- Covers the arm that carries an exoskeleton's hip joint, and the cable on it. One part should suit both legs.
- Datum: hip axis and leg plane.
- The arm runs 112 mm to the rear and is 56 high. It reaches 26 mm inside the plane, 22 from 75 mm rearward; a cable clamp 76 mm rearward stands 25 mm outside it, with its screw.
- M4 threads in the arm's top face, in the leg plane, 60 and 88 mm behind the axis.
- The joint's housing, 100 in diameter, turns inside the cover. A sensor cap of 57 mm lies on the axis.
- The thigh swings 108° forward and 21° back from plumb. At full swing forward, its frame leaves room up to 132° from the rearward line, over the top, and to a radius of 58.
- The thigh's own cover leaves 31 mm each side of the plane at 30 mm radius, 29 at 50 mm, and a 58 mm opening for the arm. With the thigh at its shortest and fully forward, the end of the cover's top comes down to 38 mm above the axis, 75 mm behind it.
- 100 a year.

This is a thin cover with moving parts inside and outside, so room settles its shape. I print it in PA12 with 1.6 mm walls along the arm. The form is a drum that runs into a neck, and a mould for it would not pay at 100 a year.

It is symmetrical about the leg's plane, so both legs take the same part. Inside, the drum's radius of 51.3 mm leaves 1.3 mm round the housing. Outside, the neck is at most 56.8 mm wide in the 58 mm opening. The drum stops 126° from the rearward line, 6° before the thigh's frame ends its room. A 59 mm opening on the axis clears the sensor cap.

The underside is open, so the shroud drops on from above over arm and cable. It goes on before the sensor cap, which the lower edge of its opening would otherwise catch. Two sunk wells lead M4 screws to the arm's top. Shallow creases mark the flanks.

The neck is tightest between the arm and the thigh's cover. 69 mm behind the axis its top is at 36 mm with a 10 mm corner, which leaves 0.5 mm inside at the arm's upper edge; a top at 37 mm with a 14 mm corner would bite 0.2 mm into it. At 78 mm the top is at 37 mm, so at 75 mm it passes 1.3 mm under the end of the thigh's cover. With both sections 1 mm higher it would pass only 0.3 mm under, too little for a printed part.

The model, in CadQuery:

```python
"""Hip shroud. X runs to the rear, Y up and Z along the hip axis."""

import math
import cadquery as cq


def sin(degrees):
    return math.sin(math.radians(degrees))


def cos(degrees):
    return math.cos(math.radians(degrees))


def polar(radius, angle):
    return (radius * cos(angle), radius * sin(angle))


CLEAR = {2.5: 2.7, 3: 3.4, 4: 4.5, 5: 5.5, 6: 6.6}  # clearance holes
NECK_HALF = 28
CAP_OUTSIDE = [(29, 30.6), (45, 28.8), (53, 22.3)]  # radius, half width
CAP_INSIDE = [(29, 29), (44.3, 27.2), (51.3, 21.5)]
CAP_REAR = -42
SHROUD_FRONT = 126
SHROUD_NECK = [(20, 48, 28.4, 8), (44, 46, 28.4, 10), (52, 40, 28.4, 15), (61, 40.5, 28.4, 9), (69, 36, 28.4, 10),
               (78, 37, 28.4, 9), (86, 37.5, 26.5, 14), (95, 41, 28, 8), (103, 36, 24.5, 11), (111.5, 38, 25.5, 6)]  # x, top, half width, corner
SHROUD_HEM = [(19, -21), (36, -40), (35, -44), (43, -55, 6), (64, -54, 30), (88, -41, 30), (112, -36)]
SHROUD_CREASES = [((56, 26), (44, -50)), ((58, 8), (62, -48)), ((72, 22), (54, -48))]
SKIN_WALL, SHROUD_SCREWS = 1.6, [(60, 39.6), (88, 38.6)]  # x, skin
ARM_END = 112


def outline(corners):
    """A polygon; a corner with a third number is rounded by that radius."""
    points = [c[:2] for c in corners]
    sketch = cq.Sketch().polygon([*points, points[0]])
    for x, y, radius in (c for c in corners if len(c) > 2):
        sketch = sketch.vertices(cq.selectors.NearestToPointSelector((x, y, 0))).fillet(radius).reset()
    return sketch


def drum(profile, start, end):
    """Revolves a drum about Z from its (radius, half width) corners."""
    half = [(0, profile[0][1]), *profile]
    section = [*half, *((r, -z) for r, z in reversed(half))]
    return (
        cq.Workplane("XZ")
        .polyline(section)
        .close()
        .revolve(end - start, (0, 0), (0, 1))
        .rotate((0, 0, 0), (0, 0, 1), start)
    )


def limb(rows, wall=0, past=0):
    """Rounded sections lofted along X; with a wall, the room inside, which runs past both ends."""
    shifts = [-past, *[0] * (len(rows) - 2), past]
    sections = [
        cq.Sketch()
        .rect(y1 - y0 - 2 * wall, 2 * (half - wall))
        .vertices()
        .fillet(corner - wall)
        .reset()
        .moved(cq.Location(((y0 + y1) / 2, 0, x + shift)))
        for (x, y0, y1, half, corner), shift in zip(rows, shifts)
    ]
    return cq.Workplane("YZ").placeSketch(*sections).loft(ruled=True)


def rod(diameter, x, y0, y1):
    """A cylinder along Y"""
    return cq.Workplane("ZX", origin=(x, y0, 0)).circle(diameter / 2).extrude(y1 - y0)


def screw_well(body, x, floor, mouth):
    """A boss along Y from a cover's wall to the metal, sunk for an M4 head"""
    return (
        body.union(rod(12, x, floor, mouth))
        .cut(rod(8, x, floor + 3, mouth + 9))
        .cut(rod(CLEAR[4], x, 0, mouth))
    )


neck = [(x, -90, *rest) for x, *rest in SHROUD_NECK]
part = (
    drum([*CAP_OUTSIDE, (55.5, 16), (54, 9), (56, 3)], CAP_REAR, SHROUD_FRONT + 5)
    .union(limb(neck))
    .cut(drum(CAP_INSIDE, CAP_REAR + 3, SHROUD_FRONT + 10))
    .cut(limb(neck, SKIN_WALL, 0.1))
)

sector = [(0, 0), *(polar(200, SHROUD_FRONT * k / 4) for k in range(5))]
hem = outline([(0, 0), *SHROUD_HEM, (ARM_END, 0)])
trim = (
    cq.Workplane("XY")
    .polyline(sector)
    .close()
    .extrude(600, both=True)
    .union(cq.Workplane("XY").placeSketch(hem).extrude(600, both=True))
    .cut(cq.Workplane("XY").circle(CAP_OUTSIDE[0][0] + 0.5).extrude(600, both=True))
)
part = part.intersect(trim)

for z0 in (27.9, -32):
    for (ax, ay), (bx, by) in SHROUD_CREASES:
        crease = (
            cq.Workplane("XY", origin=((ax + bx) / 2, (ay + by) / 2, z0))
            .slot2D(math.hypot(bx - ax, by - ay) + 2, 2, math.degrees(math.atan2(by - ay, bx - ax)))
            .extrude(32 - 27.9)
        )
        part = part.cut(crease)

for x, skin in SHROUD_SCREWS:
    part = screw_well(part, x, NECK_HALF, skin)

result = part
```
